- Joins a ball nut to a hollow rod inside an electric cylinder, guides them and stops the nut from turning.
- Barrel: bore 52 mm, with two opposite keyways 8.2 mm wide, out to 28.5 mm radius. Bumper faces are 385 mm apart; stroke is 300 mm.
- Nut: body 38 × 30 mm, then an M35 × 1.5 nose 15 mm long.
- Rod: 39.85 mm outside, with an M35 × 1.5 end 21 mm long.
- It carries a 15 × 1.5 mm guide tape, two keys 8 × 28 × 5 mm and a 6 × 3 mm magnet facing the switches, a quarter turn from the keyways.
- Grease comes from a nipple opposite the switches and must reach the screw.
- Load: 10.8 kN along the axis, 9.5 N m of torque.
- 360 a year.

Nut and rod have the same thread, so one M35 × 1.5 bore joins them in line. The piece is turned from 6061. The nut pushes on a step between 38 and 35 mm: 10.8 kN on 172 mm² is 63 MPa, which the alloy bears.

At 75 mm long it leaves 5 mm to each bumper. The body is 51 mm, and a groove of 48.8 mm holds the tape at 51.8 mm, so tape and not metal touches the barrel.

The key pockets are 2.5 mm deep, which leaves 4 mm of wall over the nut and lets the keys stand into the keyways. At about 27 mm radius, each key takes 9.5 / (2 × 0.027) = 176 N.

Between the nut's nose and the rod's end is a 3 mm gap. The 3 mm grease hole enters there, on the nipple's side. An M5 hole on that side takes a set screw that locks the nut; the magnet's pocket is opposite.

CAD program (OpenSCAD, mm):

```openscad
// Piston.

$fn = 96;

LEAD_IN = 0.5;
NUT_D = 38;
NUT_L = 30;
NOSE_D = 35;
NOSE_L = 15;
PISTON_D = 51;
PISTON_L = 75;
ROD_SEAT_L = 6;
MAGNET_Z = 22;
GREASE_D = 3;  // the piston's passage to the screw; it lies under the nipple at 160 mm of stroke
BAND = [48.8, 51.8, 15];
BAND_Z = 50;
GUIDE_KEY = [8, 28, 5];
GUIDE_KEY_R = 23;
GUIDE_KEY_Z = 28;
MAGNET = [6, 3];
MAGNET_PLAY = 0.1;
ROD_D = 40;
GREASE_Z = NUT_L + NOSE_L + GREASE_D / 2;

// An upright plane that looks outward along a bearing.
module wall(angle, r, z = 0)
    rotate([0, 0, angle])
        translate([r, 0, z])
            rotate([90, 0, 90])
                children();

// A piece of revolution about Z from its section, as [diameter, z].
module turned(points)
    rotate_extrude()
        polygon([for (p = points) [p[0] / 2, p[1]]]);

// A slot of the given overall length, upright along y.
module slot(length, width)
    hull()
        for (side = [-1, 1])
            translate([0, side * (length - width) / 2])
                circle(d = width);

seat = PISTON_L - ROD_SEAT_L;

difference() {
    turned([
        [NUT_D + 1, 0],
        [PISTON_D - 1, 0],
        [PISTON_D, LEAD_IN],
        [PISTON_D, BAND_Z],
        [BAND[0], BAND_Z],
        [BAND[0], BAND_Z + BAND[2]],
        [PISTON_D, BAND_Z + BAND[2]],
        [PISTON_D, PISTON_L - LEAD_IN],
        [PISTON_D - 1, PISTON_L],
        [ROD_D + 1, PISTON_L],
        [ROD_D, PISTON_L - LEAD_IN],
        [ROD_D, seat],
        [NOSE_D, seat],
        [NOSE_D, NUT_L],
        [NUT_D, NUT_L],
        [NUT_D, LEAD_IN]
    ]);  // M35 x 1.5 between the two seats

    for (angle = [0, 180])
        wall(angle, GUIDE_KEY_R, GUIDE_KEY_Z)
            linear_extrude(GUIDE_KEY[2])
                slot(GUIDE_KEY[1], GUIDE_KEY[0]);

    wall(270, PISTON_D / 2 - MAGNET[1] - LEAD_IN, MAGNET_Z)
        cylinder(d = MAGNET[0] + MAGNET_PLAY, h = 2 * MAGNET[1]);

    wall(90, 0, MAGNET_Z)
        cylinder(d = 5, h = PISTON_D);  // M5

    wall(90, 0, GREASE_Z)
        cylinder(d = GREASE_D, h = PISTON_D);
}
```
